The part holds a two-blade carbon propeller down on its motor. Heights are from the top of the propeller's hub.

- Hub: 27 mm across and 5 thick. The motor's 10 mm shaft passes through and stands 1.5 above it.
- The motor has two M3 threads, 20 mm apart across the shaft, and the hub has holes to match.
- A fixed sleeve, 8 mm across, stands on the rotor axis from height 2 upwards. It does not turn, so nothing may touch it.
- Thrust pulls the propeller up with 14 N, and the motor drives it with up to 0.35 N m.
- Speed at full thrust is about 3,600 rpm, so the part must be balanced.
- It is taken off whenever the propeller is changed. For packing, the arms fold with the propellers on.

We use 240 a year.

Thrust is small, 7 N a screw. The real task is to spread the screws' clamping force over the carbon hub, which the heads alone would mark.

A flat strip does that: 28 x 16 mm with round ends, laser cut from 2 mm 7075-T6. It spans the hub from edge to edge, and the hard alloy stands repeated tightening. Its shape is symmetrical about the axis, so it adds no imbalance by design.

The centre hole is 10.3 mm. It passes the shaft with 0.15 mm all round and stays 1.15 mm from the fixed sleeve. Between this hole and each 3.4 mm screw hole, 3.15 mm of metal remains.

There are no bends or threads. After cutting, the plate is only tumbled.

The model, in CadQuery:

```python
"""Propeller clamp."""

import cadquery as cq

M3_CLEAR = 3.4
MOTOR_SHAFT = 10
PROP_HUB = 27
PROP_HOLES = 20
CLAMP_W, CLAMP_T = 16, 2


def across(width):
    return -width / 2, width / 2


PROP_SCREWS = [(0, y) for y in across(PROP_HOLES)]

result = (
    cq.Workplane("XY")
    .slot2D(PROP_HUB + 1, CLAMP_W, 90)
    .extrude(CLAMP_T)
    .cut(cq.Workplane("XY").circle(MOTOR_SHAFT / 2 + 0.15).extrude(CLAMP_T))
    .cut(cq.Workplane("XY").pushPoints(PROP_SCREWS).circle(M3_CLEAR / 2).extrude(CLAMP_T))
)
```
